An RFID reader hangs under the nose of a greenhouse robot and reads tags near the floor. Please design what holds it.

The nose ends in a vertical plate. Two captive M4 nuts sit in it, 11 mm either side of the middle and 13 mm above its lower edge; screws enter from the front. The reader is 90 mm wide, 50 mm long and 31 mm high and weighs 140 g. Its top lies 17 mm below the plate's lower edge, directly under the nose box, and its centre 27 mm behind the plate's front face. Two M4 threads in that top are 11 mm either side of the centre. The height needs about 2 mm of trim each way. Allow for a knock of 100 N from below. The place is wet. One per robot, 40 a year.

Screws from the front and threads in the reader's top call for a simple angle: one leg on the face of the nose plate, one foot running back under the nose. It is laser cut from 3 mm S235, folded once with a 3 mm inside radius, and powder coated.

Leg and foot are both 42 mm long and the piece is 42 mm wide. The foot uses 3 of the 17 mm between reader and nose, so the heads of the reader's screws have room above it.

The holes in the leg are upright slots with 5 mm between centres, which gives 2.5 mm of trim either way. The foot has plain 4.5 mm holes.

At the reader's rear edge, the 100 N knock gives 5.4 N m at the slots. The two slots leave 33 mm of width there, so the stress is 108 MPa. The bracket springs back and the reader keeps its height.

CAD program (build123d, mm):

```python
"""Reader bracket. Origin in the middle of the leg's front face, level with the foot's underside; y runs back, z rises.
The nose plate's front face lies at y = 3 and its lower edge at z = 17. nose_y, reader_y, reader_z and reader_screw_z are places on the robot."""

from build123d import *

SIDES = (1, -1)
UNDER = (Align.CENTER, Align.CENTER, Align.MAX)
CLEAR = {2.5: 2.9, 3: 3.4, 4: 4.5, 5: 5.5, 6: 6.6, 8: 9, 10: 11}
nose_plate_t = 3
pillar_l = 100
nose_y = -pillar_l - nose_plate_t
reader_z = 111
reader_y = -76
bracket_t, reader_bracket_w, reader_bracket_h, reader_screw_x, reader_screw_z = 3, 42, 42, 11, 141


def holes(places, d, depth):
    with Locations(*places):
        Cylinder(d / 2, depth, align=UNDER, mode=Mode.SUBTRACT)


def strip(points, t):
    """Section of a folded sheet that lies to the left of the points; every bend has an inside radius of t."""
    line = [Vector(*p) for p in points]
    ways = [(b - a).normalized() for a, b in zip(line, line[1:])]
    left = [Vector(-w.Y, w.X) for w in ways]
    other = [p + (a + b) * (t / (1 + a.dot(b))) for p, a, b in zip(line, left[:1] + left, left + left[-1:])]
    section = Face(Wire.make_polygon(line + other[::-1]))
    for near, far, a, b in zip(line[1:], other[1:], ways, ways[1:]):
        for spot, radius in zip((near, far), (2 * t, t) if a.cross(b).Z > 0 else (t, 2 * t)):
            section = section.fillet_2d(radius, [section.vertices().sort_by_distance(spot)[0]])
    return section


def angle_bracket(w, leg, foot):
    """The leg rises along z, the foot lies along y."""
    extrude(Plane.YZ * strip([(0, leg), (0, 0), (foot, 0)], bracket_t), w / 2, both=True)


reader_reach = reader_y - nose_y + bracket_t

with BuildPart() as part:
    angle_bracket(reader_bracket_w, reader_bracket_h, reader_reach + 12)
    holes([Pos(s * reader_screw_x, reader_reach, bracket_t) for s in SIDES], CLEAR[4], bracket_t)
    with BuildSketch(Plane.XZ):
        with Locations(*[(s * reader_screw_x, reader_screw_z - reader_z) for s in SIDES]):
            SlotCenterToCenter(5, CLEAR[4], rotation=90)
    extrude(amount=-bracket_t, mode=Mode.SUBTRACT)

result = part.part
```
